Under the head of a four-arm surgical robot, two round hangers of 110 mm diameter carry the inner arms, and a cover must close the space around them and hold four lamps. From a datum midway between the hangers, on the head's underside, their axes lie 116 mm to each side, and the arms turn 88 mm below. The head offers two M5 threads, 12 mm deep, on the centre line, 54 mm behind and 86 mm ahead. The lamps face forward, 33 mm down and 24 and 66 mm to each side; each needs a 20 mm hole. They share a 2 mm panel of 183.4 × 41.4 mm, its corners rounded to 14.7 mm radius, that sits 111 mm ahead. The outer arms' links swing to within 210 mm of the centre line. Only wiping and light knocks load it; 20 a year.

With deep bosses, a lamp seat and a thin skirt in one piece, and only 20 a year, I print it in PETG and paint it. It is 360 mm wide, 190 mm long and 80 mm deep, so it ends 8 mm above the turning arms and stays 30 mm inside the outer links.

The side walls are 2.5 mm and the floor 6 mm. Two 112 mm holes in the floor give the hangers 1 mm all round. At the front the wall is 9 mm thick, so that a 5 mm recess can take the lamp panel and still leave 4 mm behind it for the lamps' ring nuts.

Two 14 mm bosses run the full depth to the head. Their counterbores are 74 mm deep and leave 6 mm under the screw heads, so short M5 × 16 screws hold the cover from below.

CAD program (build123d, mm):

```python
"""Chin: the cover under the head. It is drawn with x forward and turned at the end: in the result y points forward and z up, and the datum midway between the hangers, on the head's underside, lies at (0, 444, 1855)."""

import math
from functools import cache
from build123d import *

CLEAR = {2: 2.4, 2.5: 2.9, 3: 3.4, 4: 4.5, 5: 5.5, 6: 6.6, 8: 9, 10: 11, 12: 13.5, 16: 17.5}  # ISO 273 medium
HEAD = {2: 3.8, 2.5: 4.5, 3: 5.5, 4: 7, 5: 8.5, 6: 10, 8: 13, 10: 16, 12: 18, 16: 24}  # ISO 4762
PANEL_PLAY = 0.25
HEAD_Z = 1855, 1885
INNER_ROOT = (444, 116)
CHIN_X, CHIN_HALF, CHIN_FOOT, LAMP_Y, LAMP_Z = (370, 560), 180, 1775, (-66, -24, 24, 66), 1822
ADD = Mode.ADD
CUT = Mode.SUBTRACT
X = Vector(1, 0, 0)
Z = Vector(0, 0, 1)
HERE = Location()
STANDING = (Align.CENTER, Align.CENTER, Align.MIN)


def aim(point, way):
    """A frame at point whose z runs along way."""
    way = Vector(way).normalized()
    across = Z if abs(way.X) > 0.9 else X
    return Plane(Vector(point), across - way * across.dot(way), way).location


def grid(xs, ys, zs):
    xs, ys, zs = (v if isinstance(v, (tuple, list)) else [v] for v in (xs, ys, zs))
    return [Vector(x, y, z) for x in xs for y in ys for z in zs]


def both(size, about=0):
    return about - size, about + size


def shifted(points, step):
    return [Vector(p) + step for p in points]


def block(xs, ys, zs, mode=ADD, r=0, along=Axis.Z, at=HERE):
    """A box between those limits; r rounds its edges along that axis."""
    low = [min(span) for span in (xs, ys, zs)]
    box = Solid.make_box(*(max(span) - min(span) for span in (xs, ys, zs)), Plane(origin=low))
    add(at * (box.fillet(r, box.edges().filter_by(along)) if r else box), mode=mode)


def rods(d, points, way, length, mode=ADD, at=HERE):
    with Locations(*(at * aim(p, way) for p in points)):
        Cylinder(d / 2, length, align=STANDING, mode=mode)


def holes(d, points, way, depth, at=HERE):
    rods(d, points, way, depth, CUT, at)


def counterbored(m, points, way, depth, sunk, at=HERE):
    holes(CLEAR[m], points, way, depth, at)
    holes(math.ceil(HEAD[m] + 0.5), points, way, sunk, at)


def outline(corners, plane=Plane.XY):
    """A face through corners (u, v) or (u, v, radius)."""
    ring = [(plane.from_local_coords(c[:2]), c[2] if len(c) > 2 else 0) for c in corners]
    net, edges = control_points(ring), []
    for k, (a, corner, b, weight) in enumerate(net):
        if ring[k][1]:
            edges.append(Edge.make_three_point_arc(a, (a + b + corner * 2 * weight) / (2 + 2 * weight), b))
        if (b - net[(k + 1) % len(net)][0]).length > 1e-5:
            edges.append(Edge.make_line(b, net[(k + 1) % len(net)][0]))
    return Face(Wire(edges))


def plate(corners, low, high, plane=Plane.XY, mode=ADD):
    """That outline, extruded from low to high along the plane's normal."""
    extrude(outline(corners, plane.offset(low)), high - low, dir=plane.z_dir, mode=mode)


def rectangle(us, vs, r=0):
    return [(us[0], vs[0], r), (us[1], vs[0], r), (us[1], vs[1], r), (us[0], vs[1], r)]


def control_points(ring):
    """For each corner (point, radius) of a ring: where its arc starts, the corner, where it ends, and the arc's weight."""
    count, net = len(ring), []
    sides = [[ring[(k + step) % count][0] - p for step in (-1, 1)] for k, (p, _) in enumerate(ring)]
    halves = [math.radians(a.get_angle(b)) / 2 for a, b in sides]
    runs = [r / math.tan(half) for (_, r), half in zip(ring, halves)]
    for k, ((p, r), (a, b)) in enumerate(zip(ring, sides)):
        run = r and runs[k] * min(1, 0.98 * a.length / (runs[k] + runs[k - 1]), 0.98 * b.length / (runs[k] + runs[(k + 1) % count]))
        net.append((p + a.normalized() * run, p, p + b.normalized() * run, math.sin(halves[k])))
    return net


def moved_in(rows, wall):
    """The control points of a cover's inner face."""
    out, rise = [], sum((b - a for a, b in zip(rows[0], rows[-1])), Vector())
    for i, row in enumerate(rows):
        winding, new = math.copysign(1, ring_axis(row).dot(rise)), []
        for k, p in enumerate(row):
            edges, moves = (p - row[k - 1], row[(k + 1) % len(row)] - p), []
            runs = [(rows[j + 1][k] - rows[j][k]).normalized() for j in (i - 1, i) if 0 <= j < len(rows) - 1]
            for run in runs:
                a, b = (run.cross(edge).normalized() * winding for edge in edges)
                moves.append((a + b) * (wall / (1 + a.dot(b))))
            move, crease = (moves[0] + moves[-1]) / 2, runs[0].cross(runs[-1])
            if crease.length > 0.02:
                move += sum((u * (moves[1] - moves[0]).cross(v).dot(crease) for u, v in (runs, runs[::-1])), Vector()) / (2 * crease.dot(crease))
            new.append(p + move)
        out.append(new)
    return out


def ring_axis(points):
    return sum((p.cross(q) for p, q in zip(points, points[1:] + points[:1])), Vector()).normalized()


def run_out(row, before, rim, past):
    """A row of points, run on from the row before to a plane that lies past the rim."""
    axis = ring_axis(rim)
    axis *= math.copysign(1, axis.dot(row[0] - before[0]))
    return [p + (p - q) * ((past - (p - rim[0]).dot(axis)) / (p - q).dot(axis)) for p, q in zip(row, before)]


def skin(rings, blend=0, wall=0, closed=True, past=4):
    """A loft through rings of rounded corners (point, radius). blend: how far each inner ring's crease is rounded, one size or one a ring. With wall: the room inside."""
    nets, count = [control_points(ring) for ring in rings], len(rings[0])
    weights = [w for corner in nets[len(nets) // 2] for w in (1, corner[3], 1)]
    nets = [[p for corner in net for p in corner[:3]] for net in nets]
    strips = [s for k in range(count) for s in ([3 * k, 3 * k + 1, 3 * k + 2], [3 * k + 2, (3 * k + 3) % (3 * count)]) if len(s) == 2 or rings[0][k][1]]

    def toward(i, j, size):
        share = min(size * len(nets[i]) / sum((p - q).length for p, q in zip(nets[i], nets[j])), 0.48)
        return [p + (q - p) * share for p, q in zip(nets[i], nets[j])]

    rows, bands = [nets[0]], []
    for i, size in enumerate([*(blend if isinstance(blend, (tuple, list)) else [blend] * (len(nets) - 2)), 0], 1):
        bands.append(slice(len(rows) - 1, len(rows) + 1))
        if size:
            bands.append(slice(len(rows), len(rows) + 3))
        rows += [toward(i, i - 1, size), nets[i], toward(i, i + 1, size)] if size else [nets[i]]
    if wall:
        rows = moved_in(rows, wall)
    bands, faces = [rows[span] for span in bands], []
    if wall:
        bands.insert(0, [run_out(rows[0], rows[1], nets[0], past), rows[0]])
        if not closed:
            bands.append([rows[-1], run_out(rows[-1], rows[-2], nets[-1], past)])
        elif abs((nets[-1][0] - nets[-2][0]).dot(ring_axis(nets[-1]))) > 0.01:
            bands[-1][-1] = run_out(rows[-1], rows[-2], nets[-1], -wall)
    for band in bands:
        for strip in strips:
            p = [[net[c] for c in strip] for net in band]
            if len(band) == len(strip) == 2 and abs((p[0][1] - p[0][0]).cross(p[1][0] - p[0][0]).normalized().dot(p[1][1] - p[0][0])) < 1e-7:
                faces.append(Face(Wire.make_polygon([*p[0], *p[1][::-1]])))
            else:
                faces.append(Face.make_bezier_surface(p, [[weights[c] for c in strip]] * len(band)))
    ridges = [i for i, s in enumerate(strips) if len(s) == 2 and not rings[0][s[0] // 3][1]]
    for net in (bands[0][0], bands[-1][-1]):
        rim = [Edge.make_line(net[s[0]], net[s[1]]) if len(s) == 2 else Edge.make_bezier(*(net[c] for c in s), weights=[weights[c] for c in s]) for s in strips]
        if len(ridges) == 2:  # a drafted end: two flats that meet at the parting
            ridge = Edge.make_line(*(net[strips[i][0]] for i in ridges))
            faces += [Face(Wire([*half, ridge])) for half in (rim[ridges[0]:ridges[1]], rim[ridges[1]:] + rim[:ridges[0]])]
        else:
            faces.append(Face(Wire(rim)))
    return Solid(Shell(faces))


def inset(corners, size, least=1.5):
    """An anticlockwise outline of (u, v, radius), moved in by size: one size, or one a corner."""
    points, out = [Vector(c[0], c[1]) for c in corners], []
    for k, (p, size) in enumerate(zip(points, size if isinstance(size, list) else [size] * len(points))):
        a, b = Z.cross(p - points[k - 1]).normalized(), Z.cross(points[(k + 1) % len(points)] - p).normalized()
        q = p + (a + b) * (size / (1 + a.dot(b)))
        out.append((q.X, q.Y, max(corners[k][2] - math.copysign(1, a.cross(b).Z) * size, least)))
    return out


def ring_of(corners, height, plane=Plane.XY):
    """An outline as a ring at that height over the plane; height may be a function of u and v."""
    return [(plane.from_local_coords((u, v, height(u, v) if callable(height) else height)), r) for u, v, r in corners]


CHIN_SCREWS = grid((CHIN_X[0] + 20, CHIN_X[1] - 30), 0, HEAD_Z[0])
LAMP_FACE = CHIN_X[1] - 5


@cache
def make_chin():
    plan = rectangle(CHIN_X, both(CHIN_HALF), 68)
    with BuildPart() as shell:
        add(skin([ring_of(plan, HEAD_Z[0]), ring_of(plan, CHIN_FOOT + 5), ring_of(inset(plan, 5), CHIN_FOOT)]))
        with BuildPart(mode=CUT):
            plate(inset(plan, 2.5), CHIN_FOOT + 6, HEAD_Z[0])
            block((LAMP_FACE - 4, CHIN_X[1]), both(100), (CHIN_FOOT, HEAD_Z[0]), CUT)
            rods(14, CHIN_SCREWS, -Z, 80, CUT)
        block((LAMP_FACE, CHIN_X[1]), both(92), both(21, LAMP_Z), CUT, 15, Axis.X)
        holes(20 + PANEL_PLAY, grid(LAMP_FACE, LAMP_Y, LAMP_Z), -X, 5)
        holes(112, grid(INNER_ROOT[0], both(INNER_ROOT[1]), CHIN_FOOT), Z, 7)
        counterbored(5, shifted(CHIN_SCREWS, Z * (CHIN_FOOT - HEAD_Z[0])), Z, 80, 74)
    with BuildPart() as chin:  # turned, so that its 360 mm width lies along x
        add(Rot(0, 0, 90) * shell.part)
    return chin.part


result = make_chin()
```
